This frame surrounds the oxygen side of one electrolyser cell, shutting in a 1.0 mm porous sheet and a 1.1 mm mesh, both 73.6 mm square, between a soft membrane on its front, backed by a felt that the clamp presses from 1.5 to 1.0 mm, and a flat metal plate on its rear, in water at up to 60 °C and under 5.9 kN of clamp force. From its centre, y up, 14 × 5 mm manifolds pass at (20.5, −44) for water in, (−20.5, 44) for oxygen out, both open to the cell, and (20.5, 44) for hydrogen at 3 bar, which must stay shut off; each face carries a silicone bead, 1.1 mm wide and 0.75 mm high when free, the two tied together through the frame. Locating tubes of 10 mm pass at (±46, ±46), (0, ±46) and (±46, 0), the part in front sends a 3 mm peg in at (−46, 18), the 0.5 mm plate behind has a 4 mm keying hole at (−46, 28), as has the next frame beyond it, and 10,000 frames are needed a year.

The thickness matters most: 2.1 mm is the sum of sheet and mesh, and it sets the pressure on the cell, so it is held within 0.04 mm. PPSU resists hot water and carries the clamp at about 1.3 MPa. At 10,000 a year it is injection moulded, with every feature open to one face or the other.

The 74 mm window leaves 0.2 mm round the sheets. Bead grooves are 1.8 × 0.55 mm, so a closed bead is squeezed 27% and fills 83% of its room. They loop round the window and each manifold, and eight 1 mm holes let the silicone tie through.

Four channels, 2.2 × 0.75 mm, join each open manifold to the window. They lie on the plate side, where the groove breaks off for them. On the membrane side the groove runs on, over 0.8 mm of solid roof. A 3 mm tapered peg, 1.4 mm long, keys the plate behind, and a 4 mm hole takes the peg from in front.

The part in build123d (millimetres):

```python
"""Anode frame."""

from math import copysign
from build123d import *

FRAME, FRAME_R = 108, 11
ANODE_WINDOW = 74
WINDOW_R = 1.5
POROUS_T = 1
MESH_T = 1.1
FRAME_T = MESH_T + POROUS_T  # the frames stop the squeeze of felts and seals
BOLT_PITCH = 46
SLEEVE_HOLE = 10.4
PORT_X, PORT_Y = 20.5, 44
OXYGEN, HYDROGEN = (-PORT_X, PORT_Y), (PORT_X, PORT_Y)
WATER = (PORT_X, -PORT_Y)  # diagonally across from the oxygen outlet
PORTS = [OXYGEN, HYDROGEN, WATER]
ANODE_PORTS = [OXYGEN, WATER]
MANIFOLD_L, MANIFOLD_W = 14, 5
CHANNELS, CHANNEL_PITCH, CHANNEL_W, CHANNEL_DEPTH = 4, 3.3, 2.2, 0.75  # from a manifold to the window
GROOVE_W, GROOVE_DEPTH, GROOVE_LAND = 1.8, 0.55, 1
LOOP, LOOP_R = ANODE_WINDOW + 2 * GROOVE_LAND + GROOVE_W, 3.5  # the beads' middle line round the window
BAY_H = 2 * PORT_Y - LOOP
BAY_L = BAY_H + MANIFOLD_L - MANIFOLD_W
TIE_D, TIE_GRID = 1, (LOOP, 20, 2, 4)  # the silicone runs through the frame here and ties its two beads together
CATHODE_PEG, ANODE_PEG = (-BOLT_PITCH, 18), (-BOLT_PITCH, 28)
PEG_D, PEG_H, PEG_DRAFT, PEG_HOLE = 3, 1.4, 5, 4
BOLTS = [(i * BOLT_PITCH, j * BOLT_PITCH) for i, j in ((-1, 1), (0, 1), (1, 1), (1, 0), (1, -1), (0, -1), (-1, -1), (-1, 0))]


def layer_outline(side, radius, peg_hole=None):
    """The layers of the cells have the manifolds, and a hole for the peg of the frame before them."""
    with BuildSketch() as outline:
        RectangleRounded(side, side, radius)
        with Locations(*BOLTS):
            Circle(SLEEVE_HOLE / 2, mode=Mode.SUBTRACT)
        if peg_hole:
            with Locations(peg_hole):
                Circle(PEG_HOLE / 2, mode=Mode.SUBTRACT)
            with Locations(*PORTS):
                SlotOverall(MANIFOLD_L, MANIFOLD_W, mode=Mode.SUBTRACT)
    return outline.sketch


def bay(port):
    return port[0], copysign(LOOP / 2, port[1])


def seal_track(width, open_ports):
    """A loop round the window with a bay round each manifold; the bays of the open ports join the window's room."""
    with BuildSketch() as track:
        with Locations(*map(bay, PORTS)):
            RectangleRounded(BAY_L + width, 2 * BAY_H + width, LOOP_R + width / 2)
            RectangleRounded(BAY_L - width, 2 * BAY_H - width, LOOP_R - width / 2, mode=Mode.SUBTRACT)
        RectangleRounded(LOOP + width, LOOP + width, LOOP_R + width / 2)
        RectangleRounded(LOOP - width, LOOP - width, LOOP_R - width / 2, mode=Mode.SUBTRACT)
        for port in open_ports:
            with Locations(bay(port)):
                Rectangle(BAY_L - width, width, mode=Mode.SUBTRACT)
    return track.sketch


def frame_level(side, depth):
    """A plane below a frame's front face (side 1) or rear face (side -1)."""
    return Plane.XY.offset(FRAME_T / 2 + side * (FRAME_T / 2 - depth))


def tracks(width, height, open_ports, plate_side):
    """Rise from both groove floors; the track toward the membrane is closed all round."""
    with BuildPart() as pair:
        for side, ports in ((plate_side, open_ports), (-plate_side, [])):
            with BuildSketch(frame_level(side, GROOVE_DEPTH)):
                add(seal_track(width, ports))
            extrude(amount=side * height)
    return pair.part


window = ANODE_WINDOW
open_ports = ANODE_PORTS
plate_side = -1
peg = ANODE_PEG
peg_hole = CATHODE_PEG

with BuildPart() as body:
    with BuildSketch():
        add(layer_outline(FRAME, FRAME_R, peg_hole))
        RectangleRounded(window, window, WINDOW_R, mode=Mode.SUBTRACT)
        with GridLocations(*TIE_GRID):
            Circle(TIE_D / 2, mode=Mode.SUBTRACT)
    extrude(amount=FRAME_T)
    add(tracks(GROOVE_W, GROOVE_DEPTH, open_ports, plate_side), mode=Mode.SUBTRACT)
    with BuildSketch(frame_level(plate_side, CHANNEL_DEPTH)):
        with Locations(*map(bay, open_ports)), GridLocations(CHANNEL_PITCH, 0, CHANNELS, 1):
            Rectangle(CHANNEL_W, BAY_H)
    extrude(amount=plate_side * CHANNEL_DEPTH, mode=Mode.SUBTRACT)
    with BuildSketch(Location(peg)):
        Circle(PEG_D / 2)
    extrude(amount=-PEG_H, taper=PEG_DRAFT)

result = body.part
```
